An entry capsule throws out its parachute with gas, and this part is the barrel. A piston with an O-ring slides through it on a bore of 230 mm, driven by 3.5 bar. The barrel stands between the shoulders of two end collars, 280 mm apart, and each collar's sleeve overlaps its outside by 20 mm. The sleeves are bored to suit the barrel, up to 236 mm outside. As the parachute opens, it may pull the mouth's collar with 3.3 kN on one side only, 127 mm from the axis, and the barrel leads that pull to the other collar. It fires once, after launch and weeks in orbit. Twelve a year.

For a seal that must slide once and not jam, a round, smooth bore matters more than strength. So I turn the barrel from thick 6061-T6 tube, with bore and outside cut in one chucking. Rolled and welded sheet would put a seam under the O-ring.

The wall is 2 mm, for 234 outside. Pressure gives 0.35 × 115/2 = 20 MPa. The one-sided pull gives 2 MPa of tension and 5 of bending. Both are far below the alloy's 276 MPa, and the spare thickness helps to keep the bore round.

There are no flanges or holes. The plain outside is glued into the collars' sleeves, where 3.3 kN over 234π × 20 mm² is only 0.2 MPa on average. All four edges have a 0.3 chamfer, which spares the O-ring and the glue film.

The part in CadQuery (millimetres):

```python
"""Canister. Bored for the sabot's seal, and turned for its collars."""

import cadquery as cq

STOCK = 12
RIM_Z = 957
AFT_Z = 620
PAYLOAD_Z = RIM_Z - STOCK
SHIM_T = 1
MOUTH_Z = AFT_Z + SHIM_T
CANISTER_R = 115
CANISTER_T = 2
COLLAR_H = 26
PLENUM_COLLAR_H = 18


def make_ring(outside, inside, height):
    """A plain ring that stands on z = 0; its sizes are two diameters and a height."""
    return cq.Workplane("XY").circle(outside / 2).circle(inside / 2).extrude(height)


CANISTER_L = PAYLOAD_Z - PLENUM_COLLAR_H - MOUTH_Z - COLLAR_H

tube = make_ring(2 * (CANISTER_R + CANISTER_T), 2 * CANISTER_R, CANISTER_L)
tube = tube.edges("%CIRCLE").chamfer(0.3)

result = tube
```
